On the swinging head of a robot, this piece carries a valve, a terminal strip, a conduit and a plastic cover. Lengths run back from the front edge of the bracket it sits on; heights are from the bracket's top.

- Bracket: 35 mm long, 76 mm wide; M5 threads at 8 and 27 mm, 27 mm to each side.
- Behind it, a fixed barrel of 86 mm diameter turns relative to the head, its axis 47 mm below the bracket's top.
- Valve: two M4 screws from below at 75 and 131 mm, 31 mm left of centre.
- Strip: two M4 screws from above at 74.5 and 123.5 mm, 4 mm right.
- Conduit elbow, M32: faces the rear at 166 mm, 27 mm high.
- Cover: inner walls 49 mm to each side, leaning in 1.5°; M4 screws at 57 and 141 mm, 11 mm high.
- A hand may lean on the rear end with 100 N.
- 400 a year.

Everything stands on one level or on upright faces, so a cut and bent sheet does the whole job without welding. I use 3 mm S235, zinc plated.

The plate is held only at the front and reaches 131 mm past the bracket. A hand's 100 N there makes 13.1 N m. On a flat section 98 mm wide and 3 mm thick that is 89 MPa, well under 235 MPa even without the side flanges. The underside stays 4 mm clear of the barrel as the head swings.

The sides are bent up 19 mm and lean in by 1.5°, so they lie against the cover's walls. Holes in them take self-clinching M4 nuts, because the cover's screws cannot be reached from inside. These holes start only 2 mm from the bend, which would pull them oval, so they are drilled to 5.4 mm after bending. At the rear a tongue 44 mm wide turns up to 49 mm and takes the conduit elbow in a 32.5 mm hole. At the front a narrower tongue, 70 mm wide, lies on the bracket. The strip's threads are tapped straight into the sheet.

The part in CadQuery (millimetres):

```python
"""Head plate. x runs to the rear from 87 mm behind the bracket's front edge, y to the right, and z up from the bracket's top."""

from math import cos, radians, sin, tan
import cadquery as cq

CLEAR = {3: 3.4, 4: 4.5, 5: 5.5, 6: 6.6, 8: 9, 10: 11}  # ISO 273 medium
ROOT_X = -52
HUB_T = 35
HUB_TOP = 47
CRANK_X = ROOT_X - HUB_T
HEAD_PLATE_SCREWS = [(x, y) for x in (-79, -60) for y in (-27, 27)]
PLATE = 3
CLINCH = {3: (4.2, 6.3, 1.5), 4: (5.4, 7.9, 2)}  # self-clinching nuts: hole, body and height
WALL, DRAFT = 2.5, 1.5
LEAN = tan(radians(DRAFT))
HOOD_Z = 34
HOOD_HALF = 52
HOOD_SCREWS = [(-30, 24), (54, 24)]
HOOD_ELBOW = (79, 27)  # on the head plate
KICK_VALVE_AT = (16, -31)
HEAD_STRIP_AT = (12, 4)
VALVE_HOLES = (-28, 28)
STRIP_HOLES = (-24.5, 24.5)


def holes(points, d):
    """Cutters for round holes through the flat of the plate."""
    return cq.Workplane("XY").pushPoints(points).circle(d / 2).extrude(PLATE)


def spread(centre, offsets):
    return [(centre[0] + s, centre[1]) for s in offsets]


step = HUB_TOP - HOOD_Z
half, (rear, elbow) = HOOD_HALF - WALL - step * LEAN, HOOD_ELBOW
across, rise = cos(radians(DRAFT)), sin(radians(DRAFT))

# channel with leaning side walls
right = [
    (half, 0),
    (half - 19 * LEAN, 19),
    (half - 19 * LEAN - PLATE * across, 19 - PLATE * rise),
    (half - PLATE * LEAN - PLATE / across, PLATE),
]
channel = (
    cq.Workplane("YZ", origin=(-60, 0, 0))
    .polyline(right + [(-y, z) for y, z in reversed(right)])
    .close()
    .extrude(122)
)
channel = channel.edges("|X and >>Z[1]").fillet(PLATE)
channel = channel.edges("|X and <Z").fillet(2 * PLATE)

# flat front end
front = (
    cq.Workplane("XY", origin=(CRANK_X, 0, 0))
    .box(-30 - CRANK_X, 70, PLATE, centered=(False, True, False))
    .edges("|Z")
    .fillet(4)
)

# upright tab for the elbow
top = elbow + 22
tab = (
    cq.Workplane("XZ", origin=(0, 22, 0))
    .polyline([(55, 0), (rear, 0), (rear, top), (rear - PLATE, top), (rear - PLATE, PLATE), (55, PLATE)])
    .close()
    .extrude(44)
)
tab = tab.edges(cq.selectors.NearestToPointSelector((rear - PLATE, 0, PLATE))).fillet(PLATE)
tab = tab.edges(cq.selectors.NearestToPointSelector((rear, 0, 0))).fillet(2 * PLATE)

plate = channel.union(front).union(tab)
plate = plate.cut(cq.Workplane("YZ", origin=(rear - PLATE, 0, elbow)).circle(32.5 / 2).extrude(PLATE))
plate = plate.cut(holes(HEAD_PLATE_SCREWS, CLEAR[5]))
plate = plate.cut(holes(spread(KICK_VALVE_AT, VALVE_HOLES), CLEAR[4]))
plate = plate.cut(holes(spread(HEAD_STRIP_AT, STRIP_HOLES), 4))
for side in (-1, 1):
    for x, z in HOOD_SCREWS:
        wall = cq.Plane(
            origin=(x, side * (HOOD_HALF - z * LEAN), z - step),
            xDir=(1, 0, 0),
            normal=(0, -side * across, -rise),
        )
        plate = plate.cut(cq.Workplane(wall).circle(CLINCH[4][0] / 2).extrude(WALL + PLATE + 1))

result = plate
```
